The pivot wanted here joins a swinging arm to a sheet panel in a tool box and must stay free for years of daily use. Outward from the panel's outer face come a spacer, 2 mm thick with a 4 mm hole, and then the arm, 1.5 mm thick with a 6 mm eye. The panel is 1 mm thick, also with a 4 mm hole, and can be reached from inside. Spacer and panel must end up tight together while the arm turns, with room left for a coat of paint applied afterwards. The arm pulls sideways with up to 125 N. There are sixteen in a box and 50,000 boxes a year, so 800,000.

One part has to clamp two layers and leave a third free, which calls for a shoulder. It is a semi-tubular rivet, cold headed from C10C, the cheap way to make a stepped pin in such numbers.

The 4 mm tail passes through spacer and panel, and its hollow end is rolled over inside to 6.2 mm. The step up to the shoulder bears on the spacer, so setting force never reaches the arm.

The shoulder is 5.75 mm in diameter, for 0.25 mm of play in the eye, and 1.9 mm long, for 0.4 mm of end play before paint. A low domed head, 9.2 mm across, overlaps the 6 mm eye by 1.6 mm all round.

The arm pulls at most 3.15 mm from the panel. Ignoring the spacer's support, the tail sees 125 × 3.15 / 6.3 = 63 MPa in bending, which is modest for this steel.

The part in OpenSCAD (millimetres):

```openscad
// Link rivet.

$fn = 96;

END_T = 1;
LINK_T = 1.5;
SPACER_T = 2;
EYE_D = 6;
TAIL_D = 4;
EYE_PLAY = 0.25;
END_PLAY = 0.4;  // on bare steel: the box is coated after riveting, which takes 0.1 of the end play
HEAD_D = 9.2;
HEAD_H = 1.8;
HEAD_RIM = 0.5;
// the hollow tail as rolled over
TAIL_BORE = 2.6;
SET_D = 6.2;
SET_H = 0.6;
SET_R = 0.4;
eye_t = LINK_T;

shoulder = (EYE_D - EYE_PLAY) / 2;
neck = SPACER_T + eye_t + END_PLAY;
rolled = -END_T - SET_H;

// domed head: an arc centred on the axis, from the rim to the crown
crown = neck + HEAD_H;
dome_h = HEAD_H - HEAD_RIM;
dome_r = (pow(HEAD_D / 2, 2) + pow(dome_h, 2)) / (2 * dome_h);
dome_a = asin(HEAD_D / 2 / dome_r);

function arc(c, r, from, to, steps = $fn / 4) =
    [for (i = [0 : steps])
        let (a = from + (to - from) * i / steps)
        c + r * [cos(a), sin(a)]];

rotate_extrude()
    polygon(concat(
        [[0, -END_T], [TAIL_BORE / 2, -END_T]],
        arc([TAIL_BORE / 2 + SET_R, rolled + SET_R], SET_R, 180, 270),
        arc([SET_D / 2 - SET_R, rolled + SET_R], SET_R, 270, 360),
        [
            [SET_D / 2, -END_T],
            [TAIL_D / 2, -END_T],
            [TAIL_D / 2, SPACER_T],
            [shoulder, SPACER_T],
            [shoulder, neck],
            [HEAD_D / 2, neck]
        ],
        arc([0, crown - dome_r], dome_r, 90 - dome_a, 90)
    ));
```
